Design the piece that joins a walking robot's two hips to its waist. Put the datum at the middle of its top face: x left, y back, z up, in mm.

A waist hub, 26 across, stands on the top, with four M3 threads on a 16.6 circle at 45 degrees. Screws come from below. Each hip bracket brings a flat vertical face, 32 deep, to x ±14. It offers M2 clearance holes at y ±8.3, z -20.9 and at y 0, z -12.6.

Either hip servo can stall with 2.6 N m about the y axis, and that goes through this piece into the hub. Leads from the legs pass under it to the back. The robot is used indoors. 100 a year are needed.

A short box, open below and behind, gives the hub a level face and the hips two upright ones. It is folded from 1.5 mm 5052 aluminium: 28 mm wide to suit the hips, 27 mm deep and 26.5 mm high.

The stall torque is the hard part. One side hangs from a bend 22.5 mm long, and alone it would see 2600 ÷ (22.5 × 1.5² ÷ 6) = 308 MPa, past the sheet's yield near 190 MPa. The lower pair of holes in each side therefore takes two posts that run right across and tie both sides together. Shared equally, the stress is about half. That sharing should be tested. The upper hole takes a plain screw and nut.

The front folds down across both sides with a 0.3 mm gap, and the corners are relieved where the bends would meet. Its 20 mm hole comes within 0.5 mm of the bend, so it is drilled after folding to stay round.

The part in CadQuery (millimetres):

```python
"""Pelvis. Top, two sides for the hip cradles, and a front with one large hole. The top's middle is the origin."""

import math
import cadquery as cq

SHEET = 1.5
BEND_R = 1.5
BEND_ZONE = SHEET + BEND_R
RELIEF = 1.5
BIG_HOLE = 8
GRID = 8.3  # four small holes on a circle of 16.6
M2_HOLE, M3_HOLE = 2.4, 3.4
SERVO_MID = 10.1  # from the axis to the case's middle, and to its short end
SEAT = 14  # from the servo's axis to the outside of the cradle's base
REACH = 29  # from a leg joint's axis to the far face of the bracket that swings on it
SOLE_T = 0.5
THIGH_LEAN = 8
PELVIS_W, PELVIS_D, PELVIS_H, PELVIS_HOLE, PELVIS_HOLE_DROP = 28, 27, 26.5, 20, 13.5
PELVIS_POSTS, PELVIS_BOLT = [(GRID, 0), (-GRID, 0)], (0, GRID)  # two posts tie its sides together
HIP_Z = SOLE_T + SHEET + 3 * SEAT + 2 * REACH + 2 * REACH * math.cos(math.radians(THIGH_LEAN))
PELVIS_TOP = HIP_Z + 31


def waist_pattern():
    return (
        cq.Workplane("XY")
        .circle(BIG_HOLE / 2)
        .polarArray(GRID, 45, 360, 4)
        .circle(M3_HOLE / 2)
    )


w, d, below = PELVIS_W / 2, PELVIS_D / 2, BEND_ZONE + RELIEF

# top and sides
pelvis = (
    cq.Workplane("XZ", origin=(0, d, 0))
    .moveTo(w, -PELVIS_H)
    .vLineTo(-BEND_ZONE)
    .tangentArcPoint((-BEND_ZONE, BEND_ZONE))
    .hLineTo(BEND_ZONE - w)
    .tangentArcPoint((-BEND_ZONE, -BEND_ZONE))
    .vLineTo(-PELVIS_H)
    .hLine(SHEET)
    .vLineTo(-BEND_ZONE)
    .tangentArcPoint((BEND_R, BEND_R))
    .hLineTo(w - BEND_ZONE)
    .tangentArcPoint((BEND_R, -BEND_R))
    .vLineTo(-PELVIS_H)
    .close()
    .extrude(PELVIS_D - below)
)

# front, bent down from the top
front = (
    cq.Workplane("YZ")
    .moveTo(0, 0)
    .hLineTo(BEND_ZONE - d)
    .tangentArcPoint((-BEND_ZONE, -BEND_ZONE))
    .vLineTo(-PELVIS_H)
    .hLine(SHEET)
    .vLineTo(-BEND_ZONE)
    .tangentArcPoint((BEND_R, BEND_R))
    .hLineTo(0)
    .close()
    .extrude(w - below, both=True)
)

# below the bends, the front and the sides run on to the corners
front_panel = cq.Workplane("XY", origin=(0, -d, -PELVIS_H)).box(
    PELVIS_W, SHEET, PELVIS_H - below, centered=(True, False, False)
)
side_strips = (
    cq.Workplane("XY", origin=(0, SHEET + 0.3 - d, -PELVIS_H))
    .pushPoints([(s * (w - SHEET / 2), 0) for s in (1, -1)])
    .box(SHEET, below, PELVIS_H - below, centered=(True, False, False))
)
pelvis = pelvis.union(front).union(front_panel).union(side_strips)

# lower corners of the sides and the front
pelvis = (
    pelvis.faces("<Z")
    .edges()
    .filter(lambda e: abs(e.Length() - SHEET) < 0.01)
    .fillet(2)
)

side_holes = (
    cq.Workplane("YZ", origin=(0, 0, HIP_Z + SERVO_MID - PELVIS_TOP))
    .pushPoints([*PELVIS_POSTS, PELVIS_BOLT])
    .circle(M2_HOLE / 2)
    .extrude(w, both=True)
)
front_hole = (
    cq.Workplane("XZ", origin=(0, -d, -PELVIS_HOLE_DROP))
    .circle(PELVIS_HOLE / 2)
    .extrude(-SHEET)
)

result = pelvis.cut(waist_pattern().extrude(-SHEET)).cut(side_holes).cut(front_hole)
```
